Close the rear of an air motor and carry its air in and out. Datum: the housing's rear face, 41.5 mm across; nothing may exceed that width.

Ahead of the datum the housing has a 38 mm bore 7 mm deep, then M37x1, free to 15 mm. The motor's rear plate, 32 mm across, ends 13.46 mm ahead, with a 0.5 mm gasket behind it. Angles run clockwise seen from the rear: the plate's inlet is an arc 3 mm wide at radius 12.7, from 22 to 60 degrees; its exhaust is cut up to 3.5 mm deep into the rim, from 240 to 327. Its rear face has a 4.1 mm hole for a pin, 4.5 mm deep, at radius 12.8 and 120 degrees. Rotor and rear bearing end 15.96 mm ahead, in the plate's 19 mm bore; a 14.2 by 18.6 mm wave washer needs 1.5 mm behind the bearing.

Outside come two G1/4 fittings, 18.7 and 20 mm wide. The first brings the air in; ahead of its 7 mm stud the port also holds a strainer cup, 11.7 mm across and 4 mm long. Supply is 6.3 bar of oiled air, at most 0.8 m³/min. Speed must stay limited whatever is screwed in. The motor must fit in one position only. 400 a year.

The cap is a threaded plug with two air paths, turned from stainless 303 and then milled and drilled from both ends. It screws in with a 38 mm pilot, an O-ring groove and M37x1, and has 36 mm flats for a spanner.

The ports sit at radius 10.75, 130 degrees apart. That puts them 19.5 mm apart, just over the 19.35 mm that half of each fitting adds up to, and keeps the larger one flush with the body.

Fixed drillings set the limits. A 3.7 mm orifice at 7.3 bar absolute passes at most about 0.74 m³/min with a coefficient of 0.8. A 5.5 mm nozzle dams the exhaust. Arc-shaped pockets in the front face join both to the motor.

A hub 18.6 mm across centres the gasket and backs the wave washer. Its 14 mm nose centres the washer and stops 0.5 mm short of the rotor. A hole for a 4 mm pin at 120 degrees fixes the motor's position.

The part in CadQuery (millimetres):

```python
"""Rear cap. Z is 0 at the housing's rear face and runs rearward.

LENGTH and the names in _X count from the machine's front end, from which that face stands at 158.
"""

from math import cos, radians, sin
import cadquery as cq

SLIP = 0.02  # play of a pilot or a seat
PRESS = 0.02
EDGE = 0.3
LEAD_IN = 0.5
THREAD_START = 0.7
RELIEF_W = 2
BODY_D = 41.5  # the housing's width
LENGTH = 167
CAP_X = 158
SEAM = 0.4
CAP_AF = 36
JOINT_D, JOINT_THREAD_L, JOINT_RELIEF_D = 37, 5, 35.6
PILOT_D, PILOT_L, SEALED_PILOT_L = 38, 2.5, 6
GLAND_W = 2.1
GLAND_DEPTH = 1.2
B626 = (6, 19, 6)
SHAFT_WAVE = (14.2, 18.6, 0.2, 2.2, 1.5)  # wave washer: bore, outside, thickness, free height, room; 25 N
REAR_WEB = 3
REAR_PLATE_L = 12
FLOAT = 0.5  # room ahead of the rear bearing's outer ring
CAP_DOWEL_D, CAP_DOWEL_L, CAP_DOWEL_OUT = 4, 10, 4  # too thick for any air way in the rear plate, so the motor seats one way only
CAP_DOWEL_R, CAP_DOWEL_ANGLE = 12.8, 120
GASKET_T = 0.5
GASKET_SQUEEZE = 0.04
HUB_D, HUB_NOSE_D, HUB_NOSE_L = 18.6, 14, 1  # on the rear cap; they centre the gasket and the wave washer
ORIFICE_D = 3.7  # meters the air that goes in
NOZZLE_D = 5.5  # dams the exhaust, and so limits the free speed whatever is screwed into the port
SCREEN_ROOM_L, CAP_INLET_DEPTH = 1.5, 3.5
INLET = (12.7, 3, 22, 60)
CAP_OUTLET, CAP_POCKET_DEPTH = (13.25, 6, 180, 328), 8.5
PORT_D = 13.157
PORT_CORE_D = 11.8
PORT_THREAD_L, PORT_DEPTH, PORT_BORE = 9, 11.2, 8
PORT_R = 10.75
INLET_ANGLE = 50
OUTLET_ANGLE = 180
SEALED_SPIGOT_L = SEALED_PILOT_L + RELIEF_W + JOINT_THREAD_L
GASKET_X = CAP_X - SEALED_SPIGOT_L - GASKET_T
REAR_PLATE_X = GASKET_X + GASKET_SQUEEZE - REAR_PLATE_L
REAR_BEARING_X = REAR_PLATE_X + REAR_WEB + FLOAT
HUB_X = REAR_BEARING_X + B626[2] + SHAFT_WAVE[4]


def polar(radius, angle):
    """A place in the motor; the rotor turns about -Z."""
    return radius * cos(radians(angle)), -radius * sin(radians(angle))


def kidney(passage, z, depth):
    radius, width, start, end = passage
    inner, outer, middle = radius - width / 2, radius + width / 2, (start + end) / 2
    return (
        cq.Workplane("XY", origin=(0, 0, z))
        .moveTo(*polar(inner, start))
        .threePointArc(polar(inner, middle), polar(inner, end))
        .tangentArcPoint(polar(outer, end), relative=False)
        .threePointArc(polar(outer, middle), polar(outer, start))
        .tangentArcPoint(polar(inner, start), relative=False)
        .close()
        .extrude(depth)
    )


CAP_L = LENGTH - CAP_X
CAP_FLAT_L = CAP_L + 0.2
CAP_FACE_Z, HUB_Z = -SEALED_SPIGOT_L, HUB_X - CAP_X
NOSE_R, HUB_R, JOINT_R, BODY_R = HUB_NOSE_D / 2, HUB_D / 2, JOINT_D / 2, BODY_D / 2
PILOT_R = (PILOT_D - SLIP) / 2
RELIEF_R = JOINT_RELIEF_D / 2
GLAND_R = PILOT_D / 2 - GLAND_DEPTH
CAP_OUT = [
    (0, HUB_Z - HUB_NOSE_L),
    (NOSE_R - EDGE, HUB_Z - HUB_NOSE_L),
    (NOSE_R, HUB_Z - HUB_NOSE_L + EDGE),
    (NOSE_R, HUB_Z),
    (HUB_R - EDGE, HUB_Z),
    (HUB_R, HUB_Z + EDGE),
    (HUB_R, CAP_FACE_Z),
    # the male half of the body joint, with its thread relief
    (JOINT_R - THREAD_START, CAP_FACE_Z),
    (JOINT_R, CAP_FACE_Z + THREAD_START),
    (JOINT_R, -SEALED_PILOT_L - RELIEF_W),
    (RELIEF_R, -SEALED_PILOT_L - RELIEF_W),
    (RELIEF_R, -SEALED_PILOT_L),
    (JOINT_R, -SEALED_PILOT_L),
    (PILOT_R, -SEALED_PILOT_L + LEAD_IN),
    # the O-ring's groove in the long pilot, with a full wall on each side
    (PILOT_R, -PILOT_L - GLAND_W),
    (GLAND_R, -PILOT_L - GLAND_W),
    (GLAND_R, -PILOT_L),
    (PILOT_R, -PILOT_L),
    (PILOT_R, 0),
    (BODY_R - SEAM, 0),
    (BODY_R, SEAM),
    (BODY_R, CAP_L - SEAM),
    (BODY_R - SEAM, CAP_L),
    (0, CAP_L),
]
PORTS = [polar(PORT_R, INLET_ANGLE), polar(PORT_R, OUTLET_ANGLE)]
ORIFICE_AT, NOZZLE_AT = polar(INLET[0], INLET_ANGLE), polar(CAP_OUTLET[0], OUTLET_ANGLE)
ORIFICE_DEPTH, NOZZLE_DEPTH = (CAP_L - CAP_FACE_Z - pocket + 1 for pocket in (CAP_INLET_DEPTH, CAP_POCKET_DEPTH))
SCREEN_ROOM_DEPTH = PORT_DEPTH + SCREEN_ROOM_L
CAP_PASSAGES = [(INLET, CAP_INLET_DEPTH), (CAP_OUTLET, CAP_POCKET_DEPTH)]
CAP_DOWEL_AT = polar(CAP_DOWEL_R, CAP_DOWEL_ANGLE)
CAP_DOWEL_IN = CAP_DOWEL_L - CAP_DOWEL_OUT

cap = cq.Workplane("XZ").polyline(CAP_OUT).close().revolve(360, (0, 0, 0), (0, 1, 0))

# two spanner flats, square to Y
flats = (
    cq.Workplane("XY", origin=(0, 0, CAP_L))
    .pushPoints([(0, CAP_AF), (0, -CAP_AF)])
    .rect(2 * CAP_AF, CAP_AF)
    .extrude(-CAP_FLAT_L)
)
cap = cap.cut(flats)

cap = (
    cap.copyWorkplane(cq.Workplane("XY", origin=(0, 0, CAP_L)))
    .pushPoints(PORTS)
    .cboreHole(PORT_CORE_D, PORT_D, PORT_THREAD_L, PORT_DEPTH)
    .pushPoints([PORTS[0]])
    .hole(PORT_BORE, SCREEN_ROOM_DEPTH)
    .pushPoints([ORIFICE_AT])
    .hole(ORIFICE_D, ORIFICE_DEPTH)
    .pushPoints([NOZZLE_AT])
    .hole(NOZZLE_D, NOZZLE_DEPTH)
)

for passage, depth in CAP_PASSAGES:
    cap = cap.cut(kidney(passage, CAP_FACE_Z, depth))

dowel_plane = cq.Plane(origin=(*CAP_DOWEL_AT, CAP_FACE_Z), xDir=(1, 0, 0), normal=(0, 0, -1))
cap = (
    cap.copyWorkplane(cq.Workplane(dowel_plane))
    .pushPoints([(0, 0)])
    .cskHole(CAP_DOWEL_D - PRESS, CAP_DOWEL_D + 2 * EDGE, 90, CAP_DOWEL_IN)
    .pushPoints([(0, 0)])
    .hole(CAP_DOWEL_D - 0.2, CAP_DOWEL_IN + 1)
)

result = cap
```
